Needed: an enclosure for the electronics on an exoskeleton's back, which also carries the therapist's controls.

Datum: x from the midline, y up from the hip axis, z from the plate's rear face.
- Plate: 250 wide from y 126 to 388, with 40 mm top corners, and 300 wide below that, down to y 47. Cables on this lower part lie between two blocks at x ±64 that reach up to y 123.
- Four M4 posts, 80 high, at x ±82, y 235 and 344.
- Battery tray up to z 49.5.
- Handle tubes, Ø20, lie on the plate and leave sideways at y 185 and 350. Sliding bars, 50 high, do so at y 86, up to z 20.6.
- 16 mm controls at (0, 215), (±55, 215) and (-55, 174), up to 34 deep. The last has a Ø2 peg 10.5 to its right. An 8 mm socket at (0, 168).
- Warm air must escape. Indoors, wiped.
- 100 a year, with little money for tooling.

One large, thin shell at 100 a year suits vacuum forming: a single one-sided tool, where an injection mould would cost far more. The sheet is 3 mm ABS, which draws down to walls of about 2 mm.

The posts fix the height at 82 mm outside. The sides have 3° of draft to leave the tool. The main edge is rounded at 30 mm, so the sheet is not stretched thin over a sharp corner. The posts still meet a flat face.

A lower tail, 124 mm wide and 34 mm high, covers the cables and clears the blocks by 2 mm a side. After forming, the rim is routed with notches for the handles and bars, with about 0.6 mm over them. Holes of 16.3, 8.3, 4.5 and 2.2 mm take controls, socket, screws and peg. Eighteen 6 mm holes near the top let warm air out.

The model, in CadQuery:

```python
"""Back cover. Here z = 0 is the plate's front face: 6 mm less gives the brief's z, from the rear face."""

import cadquery as cq

CLEAR = {3: 3.4, 4: 4.5, 5: 5.5, 6: 6.6, 8: 8.2}
COVER_WALL = 2
BACK_T = 6
BACK_W = 250
BACK_Y = (47, 388)
BAR_Y = 86
BAR_H = 50
BAR_D = 20
GUIDE_LINER = 0.5
GUIDE_PLAY = 0.1
HANDLE_D = 20
HANDLE_Y = (185, 350)
SHELL_Y, SHELL_TOP, SHELL_R, SHELL_EDGE, SHELL_TAIL, SHELL_DRAFT = 126, 88, 40, 30, (124, 40), 3
SHELL_SCREWS = [(x, y) for x in (-82, 82) for y in (235, 344)]
VENTS, VENT_D = [(x, y) for x in range(-48, 49, 12) for y in (320, 332)], 6
STOP_AT, SWITCH_AT, BUTTON_AT, RELEASE_AT, CHARGE_AT = (0, 215), (-55, 215), (55, 215), (-55, 174), (0, 168)  # on the back cover
KEY_PEG = (10.5, 2)  # keeps the brake release's key switch from turning: radius, diameter

BAR_Z = BACK_T + GUIDE_LINER + GUIDE_PLAY  # the width bar's front, on the back plate


def hump(width, y0, y1, r, top, edge):
    """A drafted block on the back plate, with corners of radius r and its top edge rounded."""
    return (
        cq.Workplane("XY", origin=(0, (y0 + y1) / 2, BACK_T))
        .placeSketch(cq.Sketch().rect(width, y1 - y0).vertices().fillet(r))
        .extrude(top - BACK_T, taper=SHELL_DRAFT)
        .faces(">Z")
        .edges()
        .fillet(edge)
    )


def back_skin(inset):
    """The back cover's body, or with an inset the room in it."""
    body = hump(BACK_W - 2 * inset, SHELL_Y + inset, BACK_Y[1] - inset, SHELL_R - inset, SHELL_TOP - inset, SHELL_EDGE - inset)
    # hides the harnesses between the width bars
    low = hump(SHELL_TAIL[0] - 2 * inset, BACK_Y[0] + inset, SHELL_Y + 30, 14 - inset, SHELL_TAIL[1] - inset, 9 - inset)
    return low.union(body)


SHELL_HOLES = [  # diameter, points
    (16.3, [STOP_AT, SWITCH_AT, BUTTON_AT, RELEASE_AT]),
    (8.3, [CHARGE_AT]),
    (KEY_PEG[1] + 0.2, [(RELEASE_AT[0] + KEY_PEG[0], RELEASE_AT[1])]),
    (CLEAR[4], SHELL_SCREWS),
    (VENT_D, VENTS),
]
SHELL_NOTCHES = [*((y, HANDLE_D + 1, BACK_T + HANDLE_D + 0.6) for y in HANDLE_Y), (BAR_Y, BAR_H + 1.2, BAR_Z + BAR_D + 0.6)]  # middle, width, top

cover = back_skin(0).cut(back_skin(COVER_WALL))

for y, w, top in SHELL_NOTCHES:
    cover = cover.cut(cq.Workplane("XY", origin=(0, y, 0)).box(2 * BACK_W, w, top, centered=(True, True, False)))

for d, points in SHELL_HOLES:
    cover = cover.cut(cq.Workplane("XY", origin=(0, 0, SHELL_TOP)).pushPoints(points).circle(d / 2).extrude(-5))

result = cover
```
